- Holds the 99.92 mm spigot of a drone's removable arm between two level plates. 80 a year.
- Datum: the socket's middle, on the arm's axis, which rises 4.5° outward. Seen looking outward.
- Plates: faces 65 mm above and below. Each has 6.6 mm holes 60 mm in and out, 22 mm left and right; and 8 mm holes 40 mm in, 18 mm right, and 40 mm out, 18 mm left.
- The spigot is gripped over 160 mm. An M10 lock screw comes down through the middle.
- It must clamp and release by hand key. Keys reach it only from above and square to the arm's axis, 61 mm to the right, 45 mm in and out along that axis.
- A plug housing is screwed to the inner end with M4: 51 mm up, 24 mm right, and 51 mm down, 24 mm left.
- Load: 1,000 N of lift, 1,680 mm out.

The section is the same along the whole grip, so I saw the socket from a 6061-T6 profile: a ring between an upper and a lower rail 60 mm wide. The rails are milled at 4.5°, so they lie flat on the plates while the bore follows the arm. An extruded bore strays by some tenths of a millimetre, and the spigot has only 0.08 mm of play. So the profile comes with a 97 mm bore, and I bore it to 100 H7 before the slit is cut.

The moment is 1,000 N × 1.68 m. Across 130 mm that is 12.9 kN on each plate. Two 8 mm pins in each face take it in shear, 6.5 kN each; four M6 screws hold the plate down.

A 2 mm slit on the right makes the ring a clamp. Its ear takes two M8 bolts from above, where the keys reach. The ring's wall is 4 mm, but it thickens toward the ear. Without those shoulders the ear's halves would roll into the spigot as the bolts tighten. The wall is milled away round each bolt's head.

A tapped M10 hole takes the lock screw.

CAD program (CadQuery, mm):

```python
"""Arm socket B. The origin is the socket's middle; z points outward along the arm, x down and square to it, y to the left."""

import math
import cadquery as cq

DIHEDRAL = 4.5
CLEAR = {3: 3.4, 4: 4.5, 5: 5.5, 6: 6.6, 8: 9, 10: 11}
PITCH = {3: 0.5, 4: 0.7, 5: 0.8, 6: 1, 8: 1.25, 10: 1.5}
SPIGOT_D = 100
HUB_GAP = 65
PLATE_T = 4
SIN, COS = (f(math.radians(DIHEDRAL)) for f in (math.sin, math.cos))
SOCKET_L, SOCKET_D, SOCKET_RAIL, SOCKET_STOCK = 160, 108, 60, 144
SOCKET_SCREWS = [(x, y) for x in (-60, 60) for y in (-22, 22)]
SOCKET_PINS, SOCKET_PIN_D, SOCKET_PIN_L = [(-40, -18), (40, 18)], 8, 14
PINCH_EAR, PINCH_REACH, PINCH_SLIT, PINCH_Y, PINCH_S = (-13, 26), 69, 2, 61, (-45, 45)
PINCH_SHOULDER, PINCH_SEAT_D = 8, 16  # the wall thickens so much toward the ear, and is milled away round each bolt's head
RECEPTACLE_SCREWS = [(-51, -24), (51, 24)]


def blind(d, depth):
    """A tapped hole whose thread ends at depth; the tap drill runs two pitches further."""
    core, end = (d - PITCH[d]) / 2, depth + 2 * PITCH[d]
    return (
        cq.Workplane("XZ")
        .polyline([(0, 0), (d / 2, 0), (d / 2, -depth), (core, -depth), (core, -end), (0, -end - 0.6 * core)])
        .close()
        .revolve(360, (0, 0), (0, 1))
    )


PLUMB = cq.Vector(COS, 0, -SIN)  # straight down, seen from an arm

SOCKET_PIN_DEPTH = SOCKET_PIN_L - PLATE_T + 1
side = -1

# The barrel with its rails
socket = (
    cq.Workplane("XY")
    .circle(SOCKET_D / 2)
    .extrude(SOCKET_L / 2, both=True)
    .union(cq.Workplane("XY").center(0, side * PINCH_SHOULDER).circle(SOCKET_D / 2).extrude(SOCKET_L / 2, both=True))
    .union(cq.Workplane("XY").box(SOCKET_STOCK, SOCKET_RAIL, SOCKET_L))
    .edges("|Z")
    .filter(lambda e: abs(e.Center().x) < SPIGOT_D / 2 and abs(abs(e.Center().y) - SOCKET_RAIL / 2) < 0.1)
    .fillet(6)
)

# The pinch ear
ear = cq.Workplane("XY").box(PINCH_EAR[1] - PINCH_EAR[0], PINCH_REACH, SOCKET_L)
socket = (
    socket.union(ear.translate((sum(PINCH_EAR) / 2, side * PINCH_REACH / 2, 0)))
    .edges("|Z")
    .filter(lambda e: side * e.Center().y > SPIGOT_D / 2)
    .fillet(1.5)
)

# The spigot's bore, chamfered at both ends
socket = (
    socket.faces(">Z")
    .workplane(origin=(0, 0, 0))
    .hole(SPIGOT_D)
    .edges("%CIRCLE")
    .filter(lambda e: abs(e.radius() - SPIGOT_D / 2) < 0.001)
    .chamfer(1)
)

# The faces toward the hub plates, level and so askew to the arm
socket = socket.intersect(
    cq.Workplane("XY").box(2 * HUB_GAP, 400, 400).rotate((0, 0, 0), (0, 1, 0), DIHEDRAL)
)

# The slit and the pinch bolts
bolts = [(side * PINCH_Y, s) for s in PINCH_S]
socket = (
    socket.cut(cq.Workplane("XY").box(PINCH_SLIT, PINCH_Y, 2 * SOCKET_L).translate((0, side * PINCH_Y, 0)))
    .cut(cq.Workplane("YZ").pushPoints(bolts).circle(CLEAR[8] / 2).extrude(-PINCH_EAR[1]))
    .cut(cq.Workplane("YZ").pushPoints(bolts).circle(8 / 2).extrude(PINCH_EAR[1]))
    .cut(
        cq.Workplane("YZ", origin=(PINCH_EAR[0], 0, 0))
        .pushPoints(bolts)
        .circle(PINCH_SEAT_D / 2)
        .extrude(-SOCKET_D / 2)
    )
)

# Screws and pins of the hub plates; y turns over with the face
for k in (-1, 1):
    plate = cq.Plane(PLUMB * (-k * HUB_GAP), xDir=(SIN, 0, COS), normal=PLUMB * -k)
    screws = cq.Workplane(plate).pushPoints([(x, k * y) for x, y in SOCKET_SCREWS]).eachpoint(blind(6, 10.5), True)
    pins = (
        cq.Workplane(plate)
        .pushPoints([(x, k * y) for x, y in SOCKET_PINS])
        .circle(SOCKET_PIN_D / 2)
        .extrude(-SOCKET_PIN_DEPTH)
    )
    socket = socket.cut(screws).cut(pins)

socket = socket.cut(cq.Workplane(cq.Plane((0, 0, 0), normal=PLUMB * -1)).circle(10 / 2).extrude(SOCKET_STOCK))

# The receptacle's screws, in the inner end
inner_end = cq.Plane((0, 0, -SOCKET_L / 2), xDir=(1, 0, 0), normal=(0, 0, -1))
socket = socket.cut(
    cq.Workplane(inner_end).pushPoints([(x, -y) for x, y in RECEPTACLE_SCREWS]).eachpoint(blind(4, 7.5), True)
)

result = socket
```
